5,000 a year are needed of the piece that bolts a small servo motor to its machine and carries the front shaft bearing. All depths run back from the mounting face; angles run anticlockwise from horizontal, seen from the rear.

- Machine: a bore 3 mm deep for a 60 j6 pilot; four M5 screws through 5.8 mm holes on a 75 mm circle at 45°. Nothing else may stand out of the face.
- Bearing: 32 mm outside, 10 mm wide, front face at 9.5 mm. It carries 285 N radially and must be held both ways along the shaft.
- A 12 x 24 shaft seal may be added ahead of it.
- Motor housing: face at 9 mm, 60 mm bore; M4 threads on a 70 mm circle at 30° and every 90°; a 3 mm dowel on that circle at 240°, standing out 2.8 mm.
- Winding: starts at 24 mm.
- Outline: within 80 mm square. The joint to the housing must keep dust out.

Pilot, bearing seat and housing spigot must share one axis, while the rest only has to be stiff. I die-cast the flange in A380 and turn those fits from both sides.

The bearing sits in a 32 mm JS6 seat against a shoulder at 9.5 mm. A groove behind it takes a bore circlip, with 0.3 mm left for a shim that takes up the float. The 24 mm bore ahead of the shoulder leaves room for the seal.

The seat's boss ends at 23.6 mm, just short of the winding. A pocket round it, cored from behind, avoids a thick lump of metal and leaves a 4.5 mm floor, counting the pilot. Four 3 mm ribs tie the boss to the rim. Small cores thin the rim's thick places, and one of them leads the dowel's hole.

The M4 heads sink into 4.6 mm counterbores, below the mounting face. The 6 mm spigot carries an O-ring groove against dust.

The part in build123d (millimetres):

```python
"""Front flange."""

import math
from functools import cache
from build123d import *

FLANGE, FLANGE_T, FLANGE_R = 70, 9, 6.5
PILOT_D, PILOT_H = 60, 2.5
MOUNT_CIRCLE, MOUNT_HOLE = 75, 5.8
RECESS_D = 24  # takes the optional shaft seal 12 x 24
CLEAR_M4 = 4.5
SINK_M4 = 7.6
SCREW_CIRCLE, SCREW_ANGLE, SCREW_SINK = 70, 30, 4.6  # the four screws of the flange
DOWEL_ANGLE = 240
DOWEL_HOLE = 3.2
DOWEL_HOLE_DEPTH = 3.4
DOWEL_DRILL = 2.8
STOCK, CORED_STOCK = 0.5, 0.3  # on cast faces that are machined, and in cored holes
OUTER_DRAFT, INNER_DRAFT = 1, 2
LEAD_IN, CAST_FILLET = 0.5, 0.7
SPIGOT_L, SPIGOT_PLAY = 6, 0.03
GROOVE_W = 2
GROOVE_DEPTH = 1.15
GROOVE_AT = 1.2
FRONT_BORE = 60
FRONT_BEARING_AT = 9.5
FRONT_BEARING = (12, 32, 10, 18.4, 26, 6, 7)  # 6201-2RS C3, locates the shaft
BORE_CLIP_GROOVE, BORE_CLIP_SLOT, BORE_CLIP_T, BORE_CLIP_EDGE = 33.7, 1.3, 1.2, 2.6  # DIN 472
FRONT_SHIM_T = 0.3
BOSS_D, POCKET_D, POCKET_FLOOR, RIB_T = 38, 54, 2, 3  # behind the flange
RIM_CORE_R, RIM_CORE_ANGLE = 32.8, 17
COLLAR_AT = FRONT_BEARING_AT + FRONT_BEARING[2]
BORE_CLIP_AT = COLLAR_AT + FRONT_SHIM_T
BORE_GROOVE_END = BORE_CLIP_AT + BORE_CLIP_T
BORE_GROOVE_AT = BORE_GROOVE_END - BORE_CLIP_SLOT
BOSS_END = BORE_GROOVE_END + BORE_CLIP_EDGE
SHAFT_EDGE = 0.3


def polar(radius, angle):
    return radius * math.cos(math.radians(angle)), radius * math.sin(math.radians(angle))


def slope(angle):
    return math.tan(math.radians(angle))


MOUNT_HOLES = [polar(MOUNT_CIRCLE / 2, 45 + 90 * k) for k in range(4)]
FLANGE_SCREWS = [polar(SCREW_CIRCLE / 2, SCREW_ANGLE + 90 * k) for k in range(4)]
DOWEL = polar(SCREW_CIRCLE / 2, DOWEL_ANGLE)
RIM_CORES = [polar(r, a + 90 * k) for r, a in ((SCREW_CIRCLE / 2, DOWEL_ANGLE), (RIM_CORE_R, RIM_CORE_ANGLE), (RIM_CORE_R, -RIM_CORE_ANGLE)) for k in range(4)]
LOW = (Align.CENTER, Align.CENTER, Align.MIN)
HIGH = (Align.CENTER, Align.CENTER, Align.MAX)


def outline(points, plane=Plane.XZ):
    """A closed outline; in the XZ plane it is the half section (radius, z) of a round piece."""
    if sum(a[0] * b[1] - a[1] * b[0] for a, b in zip(points, [*points[1:], points[0]])) < 0:
        points = points[::-1]
    with BuildSketch(plane) as sketch:
        Polygon(*points, align=None)
    return sketch.sketch


def rims(builder, z):
    """The circles about the axis at one height, from the smallest to the largest."""
    return builder.edges().filter_by(GeomType.CIRCLE).filter_by(lambda e: (e.arc_center - Vector(0, 0, z)).length < 0.01).sort_by(SortBy.RADIUS)


def core_pin(d, depth, angle=INNER_DRAFT):
    """A round core that goes down from z = 0."""
    with BuildPart() as pin:
        Cone(d / 2 - depth * slope(angle), d / 2, depth, align=HIGH)
    return pin.part


def spigot(bore, root, way):
    """The turned outline of a spigot for a bore, from its root to its tip, with the O-ring groove."""
    r = (bore - SPIGOT_PLAY) / 2
    floor = bore / 2 - GROOVE_DEPTH
    steps = [(r, 0), (r, GROOVE_AT), (floor, GROOVE_AT), (floor, GROOVE_AT + GROOVE_W), (r, GROOVE_AT + GROOVE_W), (r, SPIGOT_L - LEAD_IN), (r - LEAD_IN, SPIGOT_L)]
    return [(radius, root + way * z) for radius, z in steps]


@cache
def flange_casting():
    seat, face, back, tip = FRONT_BEARING[1] / 2 - STOCK, -PILOT_H - STOCK, FLANGE_T + STOCK, FLANGE_T + SPIGOT_L + STOCK
    boss_end, shoulder, recess = BOSS_END + STOCK, FRONT_BEARING_AT + STOCK, RECESS_D / 2 - STOCK
    with BuildPart() as casting:
        with BuildSketch(Plane.XY.offset(-STOCK)):
            RectangleRounded(FLANGE, FLANGE, FLANGE_R)
        extrude(amount=FLANGE_T + 2 * STOCK, taper=OUTER_DRAFT)
        with Locations((0, 0, -STOCK)):  # pilot
            add(core_pin(PILOT_D + 2 * STOCK, PILOT_H))
        with BuildSketch(Plane.XY.offset(back)):  # spigot
            Circle(FRONT_BORE / 2 + STOCK)
        extrude(amount=SPIGOT_L, taper=INNER_DRAFT)
        with Locations((0, 0, tip)):  # cored from behind
            add(core_pin(POCKET_D, tip - POCKET_FLOOR), mode=Mode.SUBTRACT)
        with BuildSketch(Plane.XY.offset(POCKET_FLOOR)):  # bearing boss
            Circle(BOSS_D / 2 + (boss_end - POCKET_FLOOR) * slope(INNER_DRAFT))
        extrude(amount=boss_end - POCKET_FLOOR, taper=INNER_DRAFT)
        revolve(outline([(0, face), (recess - 0.4, face), (recess + 0.1, shoulder), (seat - 0.4, shoulder), (seat + 0.1, boss_end), (0, boss_end)]), Axis.Z, mode=Mode.SUBTRACT)
        fillet(rims(casting, POCKET_FLOOR), 2 * CAST_FILLET)
        fillet([rims(casting, shoulder)[-1], rims(casting, back)[0], rims(casting, -STOCK)[0]], CAST_FILLET)
        with BuildSketch(Plane.XY.offset(POCKET_FLOOR)):  # ribs
            with PolarLocations((BOSS_D + POCKET_D) / 4, 4, 45):
                Rectangle((POCKET_D - BOSS_D) / 2 + 2, RIB_T)
        extrude(amount=FLANGE_T - POCKET_FLOOR, taper=INNER_DRAFT)
        fillet(casting.edges(Select.NEW), CAST_FILLET)
        for places, d in ((MOUNT_HOLES, MOUNT_HOLE), (FLANGE_SCREWS, CLEAR_M4)):  # cored, and drilled to size
            with Locations(*[(x, y, back) for x, y in places]):
                add(core_pin(d - 2 * CORED_STOCK, FLANGE_T + 2 * STOCK), mode=Mode.SUBTRACT)
        with Locations(*[(x, y, back) for x, y in RIM_CORES]):  # cores in the thick places of the rim; one leads the dowel's hole
            add(core_pin(DOWEL_DRILL, FLANGE_T - POCKET_FLOOR), mode=Mode.SUBTRACT)
    return casting.part


seat, recess, pilot, groove = FRONT_BEARING[1] / 2, RECESS_D / 2, PILOT_D / 2, BORE_CLIP_GROOVE / 2
clear = (BOSS_D + POCKET_D) / 4
with BuildPart() as flange:
    add(flange_casting())
    turned = [
        (recess, SHAFT_EDGE - PILOT_H), (recess + SHAFT_EDGE, -PILOT_H), (pilot - LEAD_IN, -PILOT_H), (pilot, LEAD_IN - PILOT_H), (pilot, 0),
        (FLANGE, 0), (FLANGE, FLANGE_T), *spigot(FRONT_BORE, FLANGE_T, 1), (clear, FLANGE_T + SPIGOT_L), (clear, BOSS_END),
        (seat + LEAD_IN, BOSS_END), (seat, BOSS_END - LEAD_IN), (seat, BORE_GROOVE_END), (groove, BORE_GROOVE_END),
        (groove, BORE_GROOVE_AT), (seat, BORE_GROOVE_AT), (seat, FRONT_BEARING_AT), (recess, FRONT_BEARING_AT),
    ]
    revolve(outline(turned), Axis.Z, mode=Mode.INTERSECT)
    with Locations(*MOUNT_HOLES):
        Cylinder(MOUNT_HOLE / 2, FLANGE_T, align=LOW, mode=Mode.SUBTRACT)
    with Locations(*FLANGE_SCREWS):
        Cylinder(CLEAR_M4 / 2, FLANGE_T, align=LOW, mode=Mode.SUBTRACT)
        Cylinder(SINK_M4 / 2, SCREW_SINK, align=LOW, mode=Mode.SUBTRACT)
    with Locations((*DOWEL, FLANGE_T)):
        Cylinder(DOWEL_HOLE / 2, DOWEL_HOLE_DEPTH, align=HIGH, mode=Mode.SUBTRACT)

result = flange.part
```
